- Job: keep the coils of a stepper's stator off the steel at its rear half, and hold the wiring parts above them for good.
- Datum: rear face of the stack, heights upward from it.
- Stack: 82 long, eight poles 9 wide. The slots run from radius 27.2 to yoke flats 37 from the axis behind the poles and 38.5 in mid-slot, with a mouth 2.5 wide. A second insulator covers the front half.
- Coils: 24 turns of 1.05 wire in five layers, 1.13 apart, wound tight over this part.
- Above: a 2 mm wire guide and a 1.6 mm circuit board, each with eight notches 2.2 wide that end round radius 39.15, in line with the slots.
- Room: an octagonal chamber, 38.7 centre to flat at the stack and 38.0 at its top, 15.5 high, round a hub of radius 25.3 at most.
- Up to 75 V, hot windings; 20,000 a year.

PA6-GF30 suits this part: it moulds thin walls, stands the heat of the winding and can be melted over at the end.

Eight liners with 0.7 mm walls reach 40.8 mm into the slots, on half a degree of draft. Two insulators leave 0.4 mm bare at mid-stack, where enamel and varnish insulate alone. I accept that in exchange for liners that can't collide.

Saddles 1.5 mm high carry the end turns. Five layers build 4 x 1.13 + 1.05 = 5.6 mm, so the wire tops out at 7.1. The outer rim is 7.5 high and carries the guide clear of the coils. An inner guard, 6.5 high, keeps turns from sliding toward the rotor.

Eight posts of 2.1 mm rise through the notches. Once guide and board lie on the rim, their top is at 7.5 + 2 + 1.6 = 11.1, and the posts are hot-staked there into heads 3.4 across and 0.85 high.

The model, in CadQuery:

```python
"""Staked insulator, for the stack's rear end, with its posts hot-staked over the wire guide and the circuit board."""

import math
import cadquery as cq

BELL_L = 20
STACK_L = 82
STACK_AT = BELL_L
REAR_BELL_AT = STACK_AT + STACK_L
MOULD_DRAFT = 1
POLES = 8
POLE_PITCH = 360 / POLES
POLE_W, YOKE = 9, 37
SLOT_FLOOR = 27.2
SLOT_BACK = 38.5
SLOT_R = 0.8
LINER_T, LINER_PLAY, LINER_L, LINER_DRAFT, LINER_MOUTH = 0.7, 0.1, 40.8, 0.5, 3.4
END_PLATE_T, SADDLE_H = 1, 1.5
RIM, RIM_H = 37.6, 7.5
GUARD_IN, GUARD_OUT, GUARD_H = 26.2, 27.5, 6.5
POST_D, POST_TIP_D, POST_R, POST_H = 2.1, 1.9, 39.15, 13.7
STAKE_D, STAKE_H = 3.4, 0.85
WIRE_PITCH, LAYER_TURNS = 1.13, (6, 5, 5, 5, 3)  # 24 turns a pole, 0.44 ohm a phase
COIL_OUT = 35.3
BOARD_T = 1.6
GUIDE_T = 2
GUIDE_AT = REAR_BELL_AT + RIM_H
JUNCTION_AT = GUIDE_AT + GUIDE_T
PHASE_ANGLE = 180
PHASE_AT = JUNCTION_AT + BOARD_T


def polar(r, angle):
    return r * math.cos(math.radians(angle)), r * math.sin(math.radians(angle))


def slope(angle):
    return math.tan(math.radians(angle))


POLE_ANGLES = [PHASE_ANGLE + POLE_PITCH * k for k in range(POLES)]
SLOT_ANGLES = [a + POLE_PITCH / 2 for a in POLE_ANGLES]
POSTS = [polar(POST_R, a) for a in SLOT_ANGLES]


def spun(part, angles):
    turns = [cq.Location(cq.Vector(0, 0, 0), cq.Vector(0, 0, 1), a) for a in angles]
    return cq.Workplane("XY").newObject([part.val().moved(turn) for turn in turns])


def octagon(to_flat, z=0, rotation=POLE_PITCH / 2):
    to_corner = to_flat / math.cos(math.radians(POLE_PITCH / 2))
    corners = [polar(to_corner, rotation + POLE_PITCH * k) for k in range(POLES)]
    return cq.Workplane("XY", origin=(0, 0, z)).polyline(corners).close()


def slot_corners(inset=0):
    """Half of a winding slot that lies along x, from the pole shoe to the yoke."""
    sin, cos = polar(1, POLE_PITCH / 2)[::-1]
    floor, side, yoke, back = SLOT_FLOOR + inset, POLE_W / 2 + inset, YOKE - inset, SLOT_BACK - inset
    return [(floor, (floor * sin - side) / cos), (yoke * cos + side * sin, yoke * sin - side * cos), (back, (yoke - back * cos) / sin)]


def slot_section(inset, radius):
    half = slot_corners(inset)
    points = [(x, -y) for x, y in half] + half[::-1]
    return cq.Sketch().polygon(points + points[:1]).vertices("not >X").fillet(radius)


def liner_outside():
    """One slot liner as a solid plug, from the stack's end at z = 0 into the slot."""
    return cq.Workplane("XY").placeSketch(slot_section(LINER_PLAY, SLOT_R + 0.4)).extrude(-LINER_L, taper=LINER_DRAFT)


def make_slot_insulator():
    lean = slope(LINER_DRAFT)
    inset = LINER_PLAY + LINER_T
    rim_top = cq.Workplane("XY", origin=(0, 0, RIM_H))
    mouth = rim_top.center(SLOT_FLOOR, 0).rect(5, LINER_MOUTH).extrude(-(RIM_H + LINER_L), taper=LINER_DRAFT)
    winding_room = (
        cq.Workplane("XY", origin=(0, 0, RIM_H))
        .placeSketch(slot_section(inset - RIM_H * lean, SLOT_R - 0.1))
        .extrude(-(RIM_H + LINER_L), taper=LINER_DRAFT)
        .union(mouth)
    )

    guard = cq.Solid.makeCone(
        GUARD_OUT,
        GUARD_OUT - (GUARD_H - END_PLATE_T) * slope(MOULD_DRAFT),
        GUARD_H - END_PLATE_T,
        cq.Vector(0, 0, END_PLATE_T),
    )
    # saddles under the end turns
    saddle = (
        cq.Workplane("XY", origin=(COIL_OUT - LAYER_TURNS[0] * WIRE_PITCH / 2, 0, END_PLATE_T))
        .box(LAYER_TURNS[0] * WIRE_PITCH + 0.4, POLE_W, SADDLE_H - END_PLATE_T, centered=(True, True, False))
    )
    trough = (
        octagon(YOKE - inset + 0.2, RIM_H)
        .extrude(END_PLATE_T - RIM_H, taper=LINER_DRAFT)
        .intersect(octagon(SLOT_BACK - inset + 0.2, RIM_H, 0).extrude(END_PLATE_T - RIM_H, taper=LINER_DRAFT))
        .cut(cq.Workplane(obj=guard))
        .cut(spun(saddle, POLE_ANGLES))
    )

    bore = cq.Solid.makeCone(GUARD_IN, GUARD_IN + RIM_H * slope(MOULD_DRAFT), RIM_H)
    post = cq.Solid.makeCone(POST_D / 2, POST_TIP_D / 2, POST_H - RIM_H, cq.Vector(POST_R, 0, RIM_H))
    return (
        octagon(RIM)
        .extrude(RIM_H, taper=LINER_DRAFT)
        .cut(cq.Workplane(obj=bore))
        .cut(trough)
        .union(spun(liner_outside(), SLOT_ANGLES))
        .cut(spun(winding_room, SLOT_ANGLES))
        .union(spun(cq.Workplane(obj=post), SLOT_ANGLES))
    )


board_top = cq.Workplane("XY", origin=(0, 0, PHASE_AT - REAR_BELL_AT)).pushPoints(POSTS)
insulator = (
    make_slot_insulator()
    .cut(board_top.circle(POST_D).extrude(POST_H, combine=False))
    .union(board_top.circle(STAKE_D / 2).extrude(STAKE_H, combine=False))
)

result = insulator
```
